Forty times a year we need a carrier for the 24 V electrics of a bench instrument, wired on the table and then fitted upright in a dry compartment. From its centre, x right and y up, two wall rails offer M4 threads at x = ±210, y = ±140, and hold it 20 mm off the wall; a shelf lies 204 above the centre. It carries a 215 x 115 power supply centred at (-85, -95), with M4 threads in its base at ±75, ±25 that a screw may enter by 4 mm. Two 118 x 75 motor drivers sit at (-126, 95) and (0, 95) with M4 screws at ±56, a 160 mm DIN rail at (120, -90) with M4 screws at ±60, and a 120 x 80 circuit board at (135, 85) with M3 screws at ±55, ±35. All of it weighs about 2 kg. Metal cases must be earthed through the carrier. The wall rails are painted; the supply takes 220 V mains, and an earth lead runs to its terminal, which is joined to its metal case.

Earthing decides the finish: the plate is 2 mm 5052 and stays bare, so the cases and the DIN rail touch metal. The painted wall rails are no sure earth; the plate gets its own from the supply's earthed case, through the four screws that hold it, so the supply's earth lead must be on before mains is. At 480 x 340 mm it reaches 30 mm beyond the wall screws each way and stays under the shelf. Corners are rounded to 5 mm.

All 18 holes are laser-cut in one setting. Four of 5.5 mm give the wall screws play against a welded frame. The supply is threaded in its own base, so it gets 4.5 mm clearance holes and is screwed from behind; a 5 mm screw enters it by 3. Drivers and DIN rail are fitted from the front, where nobody can hold a nut once the plate is up. Their six holes are 5.4 mm for M4 clinch nuts, whose bodies have room in the 20 mm behind. Four 4.2 mm holes take pressed M3 standoffs for the board. With 2 kg spread between four screws, the flat sheet needs no bent edges.

The part in CadQuery (millimetres):

```python
"""Electrics panel."""

import cadquery as cq

T = 2  # thickness of the plate
CLEAR = {3: 3.4, 4: 4.5, 5: 5.5, 6: 6.6}
WELD_CLEAR = 5.5  # for M4 screws into the weldment
CLINCH = {3: (4.2, 6.3, 1.5), 4: (5.4, 7.9, 2)}  # shank, body, height
PANEL_W = 480
PANEL_H = 340
PANEL_SCREWS = (210, 140)
SUPPLY_AT, SUPPLY_SCREWS = (-85, -95), (75, 25)
DRIVER_AT = ((-126, 95), (0, 95))
DRIVER_SCREWS = 56
DIN_AT = (120, -90)
DIN_SCREWS = 60
BOARD_AT = (135, 85)
BOARD_HOLES = (55, 35)


def pm(size, about=0):
    return (about - size, about + size)


def grid(*axes):
    """Every point with one of the given x and one of the given y."""
    xs, ys = (a if isinstance(a, (tuple, list)) else (a,) for a in axes)
    return [(x, y) for x in xs for y in ys]


PANEL_BOLTS = grid(pm(PANEL_SCREWS[0]), pm(PANEL_SCREWS[1]))
SUPPLY_BOLTS = grid(pm(SUPPLY_SCREWS[0], SUPPLY_AT[0]), pm(SUPPLY_SCREWS[1], SUPPLY_AT[1]))
DRIVER_BOLTS = [p for x, y in DRIVER_AT for p in grid(pm(DRIVER_SCREWS, x), y)]
DIN_BOLTS = grid(pm(DIN_SCREWS, DIN_AT[0]), DIN_AT[1])
BOARD_BOLTS = grid(pm(BOARD_HOLES[0], BOARD_AT[0]), pm(BOARD_HOLES[1], BOARD_AT[1]))

panel = (
    cq.Workplane("XY")
    .rect(PANEL_W, PANEL_H)
    .extrude(-T)
    .edges("|Z")
    .fillet(5)
)
panel = panel.pushPoints(PANEL_BOLTS).hole(WELD_CLEAR)
panel = panel.pushPoints(SUPPLY_BOLTS).hole(CLEAR[4])
panel = panel.pushPoints(DRIVER_BOLTS + DIN_BOLTS).hole(CLINCH[4][0])
panel = panel.pushPoints(BOARD_BOLTS).hole(CLINCH[3][0])

result = panel
```
